Two foot plates of a wafer cassette must be held parallel, with their inner faces 120 mm apart. This part spans between them, one near each end of the plates. Each plate is 2.5 mm thick and offers a 4.2 mm through hole on the part's axis. Operators also lift by it: assume a 100 N pull across the middle, spread over an 80 mm hand, with no permanent bend. It goes through ovens at up to 400 °C, in vacuum and primer vapour, and is then washed, so it may not trap liquid. The yearly need is 600.

The pull sets the diameter. With free ends the middle sees 50 × (60 − 20) = 2,000 N·mm. A 5 mm bar takes that at 163 MPa, just under the 170 MPa yield of annealed 316L; a 4.5 mm bar would see 224 MPa and stay bent.

I turn it from solid bar, so there is no bore to trap liquid. The shoulders are 120 mm apart and set the plates' spacing directly. Beyond them, 4.1 mm spigots, 2.5 mm long, fill the plates' thickness and can be welded from outside. That weld must fuse right through to the shoulder, or the 0.05 mm gap round the spigot is left as a crevice that traps liquid. A 0.2 mm chamfer leads them in.

The weak spot is the spigot. If the plates held the ends rigidly, it would see about 190 MPa, so a pull test has to confirm the joint.

The part in CadQuery (millimetres):

```python
"""Tie rod."""

import cadquery as cq

SHEET = 2.5
SPIGOT_PLAY, EDGE_BREAK = 0.1, 0.2  # spigots: play in the hole, chamfer at the end
FOOT_X = 60
TIE_D = 5
ROD_HOLE = 4.2
TIE_ROD = (TIE_D, 2 * FOOT_X, ROD_HOLE, SHEET)


def shouldered_rod(diameter, span, hole, spigot):
    """Shoulders at z = 0 and z = span, and a spigot beyond each."""
    return (
        cq.Workplane("XY")
        .circle(diameter / 2)
        .extrude(span)
        .union(
            cq.Workplane("XY", origin=(0, 0, -spigot))
            .circle((hole - SPIGOT_PLAY) / 2)
            .extrude(span + 2 * spigot)
        )
        .faces("<Z or >Z")
        .edges()
        .chamfer(EDGE_BREAK)
    )


result = shouldered_rod(*TIE_ROD)
```
